Rows of seven small power stages on a circuit board give off up to 15 W a row. The heat crosses a metal bar to a cooler, and there is an air gap on each side of the bar.

- Each gap is 1.12 mm nominal and varies with board and casting tolerances.
- Stages sit at 9 mm pitch, 54 mm from first to last centre.
- The bar's faces are 5.3 mm wide toward the stages and 5.5 mm toward the cooler, and over 73 mm long.
- Chokes and their own heat path begin 4.5 mm from the row's centreline.
- The filler may press with at most 0.03 MPa, because the board can bend.
- A card has two rows, hence four gaps: 800,000 fillers a year, one shape for all.

A gap that varies, with almost no pressure allowed, calls for a soft filler: silicone putty sheet of 6 W/mK, die-cut.

Stock 1.5 mm sheet in a 1.12 mm gap is squeezed by a quarter. This holds contact when the gap grows, and the putty relaxes to 0.03 MPa or less.

The pad is 62 x 5.5 mm. The length passes the end stages' centres by 4 mm, and the width matches the bar. Squeezed by a quarter it spreads to about 7.3 mm, still short of the chokes' side at 4.5 mm from the centreline.

Toward the cooler, the bar has spread the heat over the whole pad: 15 W x 0.00112 / (6 x 0.000341) = 8 K. Toward the stages, heat enters only through their tops. Taken as 5 x 6 mm each, a common size, the seven have 210 mm², and this gap takes 15 W x 0.00112 / (6 x 0.00021) = 13 K. Corners are rounded by 1 mm, so that they don't lift when the pad is peeled off.

CAD program (OpenSCAD, mm):

```openscad
// Stage pad.

$fn = 96;

stage_pad = [5.5, 62, 1.5];
corner_radius = 1;

// The pad at its free thickness, before it is squeezed.
module make_pad(length, width, thickness) {
    linear_extrude(height = thickness)
        offset(r = corner_radius)
            square([length - 2 * corner_radius, width - 2 * corner_radius], center = true);
}

make_pad(stage_pad[0], stage_pad[1], stage_pad[2]);
```
